A circuit board in a chiller's electrical box needs an identification label, so that a technician can order the right replacement. It lies on flat solder mask on the top face. Measured from the board's front left corner, the free strip runs from 0 to 19 mm to the right and from 15 to 53 mm back, between the board's edge, a capacitor and two connector places. The text lines are up to 30 mm long and run front to back. The label goes on after the board has been washed, stays for life in dry air of 5 to 50 °C, and gets touched by fingers. We need 2,000 a year.

The strip is long and narrow, so the label is too: 36 x 12.5 mm. That holds a 30 mm line with 3 mm of margin at each end. It leaves 2 mm of the strip's length and 6.5 mm of its width for placing by hand.

I choose white self-adhesive polyester film, 0.1 mm thick. Paper would soil and tear under fingers. The adhesive back needs no holes in the board, and no solder or wash reaches it.

A steel-rule die cuts the outline from the sheet. The corners have a 1.5 mm radius, which the rule can be bent to, and a round corner is harder to catch and peel than a sharp one. One thickness throughout means a single cut makes the part.

CAD program (CadQuery, mm):

```python
"""Label. The origin is the middle of its adhesive underside, not the board's corner; x runs to the board's right, y to its back."""

import cadquery as cq

LABEL_W = 12.5
LABEL_L = 36
LABEL_R = 1.5
LABEL_T = 0.1

label = (
    cq.Workplane("XY")
    .rect(LABEL_W, LABEL_L)
    .extrude(LABEL_T)
    .edges("|Z")
    .fillet(LABEL_R)
)

result = label
```
